- Job: fixes a small twin potentiometer to a panel, carries its shaft and stops its rotation.
- Datum: shaft axis; panel's rear face z = 0, forward positive; board towards -x, its face at x -6.5.
- Panel: 0.8 to 2.2 mm, hole 7.2; slot 2.2 x 0.8 centred at x -6.3. Washer 0.4; nut M7 x 0.75, 2 thick, countersunk 0.25.
- Shaft: journal 4.45; shoulder, 5.6 across, seats at z 5.
- Stop plate: z -1.65 to -2.65, disc 6.2, lug 30 degrees wide to radius 4; travel 300 degrees, lug at +x in mid travel. A spring washer, 6 across, seats at z -1.4.
- Housing: joint at z -2.5, x -5.4 to 4.85, 9.5 wide; pegs 1.1 x 0.45 at (-3.6, 3.7), (3.6, -3.7).
- Rivets: 1.1, at (-3.6, -3.7), (3.6, 3.7); ends flared to 1.65 x 0.4 on a seat at z -0.85.
- Loads: 0.39 N·m at the stops, 78 N push and pull.
- Soldering flux rises on the board side.
- 2,000,000 a year.

Panel, bearing and stop all load this piece, so neck and plate are one zinc die casting, nickel plated. The thread is cut, because a die that opens along the axis can't form it. The 4.5 mm bore is reamed, because draft would spoil its fit.

The neck is 5 mm long, for 4.6 mm of panel, washer and nut. The thread ends 1.45 mm up; the nut's countersink covers the run-out on a 0.8 mm panel. The locating lug is 2 x 0.45 mm and 0.6 high, so it stays within the thinnest panel.

Behind, an 8.25 mm room, 1.1 deep, takes the spring washer and all but 0.15 mm of the stop plate. A 30-degree rib at -x leaves 300 degrees. It starts at radius 3.25, clear of the disc, and meets the lug over 0.75 x 0.85 mm: 108 N there is 170 MPa.

Two corners are cut 0.85 mm deep, so the flared rivets stay 0.45 mm below the panel. The board-side edge is undercut to x -5.4, which leaves flux no tight joint to creep into. Beside the rivet holes the wall is only about 0.45 mm; check that it fills.

The model, in CadQuery:

```python
"""Bushing. z = 0 lies 9.55 mm behind the brief's datum: the panel's rear face is at MOUNT_Z."""

import math
import cadquery as cq

WIDTH, BACK_X, FACE_X, BOARD_X, NOTCH_X = 9.5, 4.85, -6.2, -6.5, -5.4
COVER_T, GANG, FRONT_H, PLATE_T = 0.8, 2.5, 3.75, 2.5
PLATE_Z = COVER_T + GANG + FRONT_H
MOUNT_Z = PLATE_Z + PLATE_T  # the face that seats on the panel
EDGE_R, DRAFT = 0.25, 0.5
RIVET_X, RIVET_Y, HOLE_D = 3.6, 3.7, 1.2
RIVETS = [(-RIVET_X, -RIVET_Y), (RIVET_X, RIVET_Y)]
PEGS = [(x, -y) for x, y in RIVETS]
SOCKET_H = 0.6
THREAD_D = 7
NECK_H = 5
NECK_CHAMFER = 0.45
NOSE_H, NOSE_R, RECESS_H, RECESS_R, PLATE_R = 0.75, 0.4, 0.85, 1.25, 0.9
LUG_W, LUG_T, LUG_H = 2, 0.45, 0.6  # slim enough for the nut's 12 mm washer to lie flat beside it before mounting
BORE_D, BORE_CHAMFER = 4.5, 0.2
STOP_ROOM_D, STOP_ROOM_H, TRAVEL = 8.25, 1.1, 300
STOP_ANGLE = (360 - TRAVEL) / 2  # taken by the rib, and as much by the stop plate's lug
STOP_D = 6.2
RIB_PLAY = 0.15
GRIP_Z = MOUNT_Z - RECESS_H


def rivet_corners():
    """Room round both rivets, open to the nearest two sides."""
    centres = [
        (x + math.copysign(WIDTH / 2 - RECESS_R, x), y + math.copysign(WIDTH / 2 - RECESS_R, y))
        for x, y in RIVETS
    ]
    return (
        cq.Workplane("XY", origin=(0, 0, GRIP_Z))
        .pushPoints(centres)
        .rect(WIDTH, WIDTH)
        .extrude(RECESS_H)
        .edges("|Z")
        .fillet(RECESS_R)
    )


def stop_room():
    """Room for the stop plate, less the stop rib."""
    inner, outer = STOP_D / 2 + RIB_PLAY, STOP_ROOM_D / 2
    c, s = math.cos(math.radians(STOP_ANGLE / 2)), math.sin(math.radians(STOP_ANGLE / 2))
    return (
        cq.Workplane("XY", origin=(0, 0, PLATE_Z))
        .moveTo(-inner * c, inner * s)
        .lineTo(-outer * c, outer * s)
        .threePointArc((outer, 0), (-outer * c, -outer * s))
        .lineTo(-inner * c, -inner * s)
        .threePointArc((-inner, 0), (-inner * c, inner * s))
        .close()
        .extrude(STOP_ROOM_H)
    )


plan = (
    cq.Sketch()
    .push([((FACE_X + BACK_X) / 2, 0)])
    .rect(BACK_X - FACE_X, WIDTH)
    .reset()
    .vertices(">X")
    .fillet(PLATE_R)
    .reset()
    .vertices("<X")
    .fillet(NOSE_R)
    .reset()
)
grip = cq.Workplane("XY", origin=(0, 0, GRIP_Z))
upper = grip.placeSketch(plan).extrude(RECESS_H, taper=DRAFT)
lower = (
    cq.Workplane("XY", origin=(0, 0, GRIP_Z))
    .placeSketch(plan)
    .extrude(PLATE_T - RECESS_H, taper=DRAFT)
    .mirror("XY", (0, 0, GRIP_Z))
)
bushing = upper.union(lower).faces(">Z").edges().fillet(EDGE_R)

notch = cq.Workplane("XY", origin=(NOTCH_X - WIDTH / 2, 0, PLATE_Z)).box(
    WIDTH, 2 * WIDTH, NOSE_H, centered=(True, True, False)
)
bushing = bushing.cut(notch).cut(rivet_corners())

# locating lug
lug = cq.Workplane("XY", origin=(BOARD_X, 0, GRIP_Z)).box(
    LUG_T, LUG_W, RECESS_H + LUG_H, centered=(False, True, False)
)
neck = (
    cq.Workplane("XY", origin=(0, 0, MOUNT_Z))
    .circle(THREAD_D / 2)
    .extrude(NECK_H)
    .faces(">Z")
    .edges()
    .chamfer(NECK_CHAMFER)
)
bushing = bushing.union(lug).union(neck).cut(stop_room())

bushing = (
    bushing.faces(">Z")
    .workplane(origin=(0, 0, 0))
    .cskHole(BORE_D, BORE_D + 2 * BORE_CHAMFER, 90)
)

rivet_holes = (
    cq.Workplane("XY", origin=(0, 0, PLATE_Z)).pushPoints(RIVETS).circle(HOLE_D / 2).extrude(PLATE_T)
)
sockets = (
    cq.Workplane("XY", origin=(0, 0, PLATE_Z)).pushPoints(PEGS).circle(HOLE_D / 2).extrude(SOCKET_H)
)
result = bushing.cut(rivet_holes).cut(sockets)
```
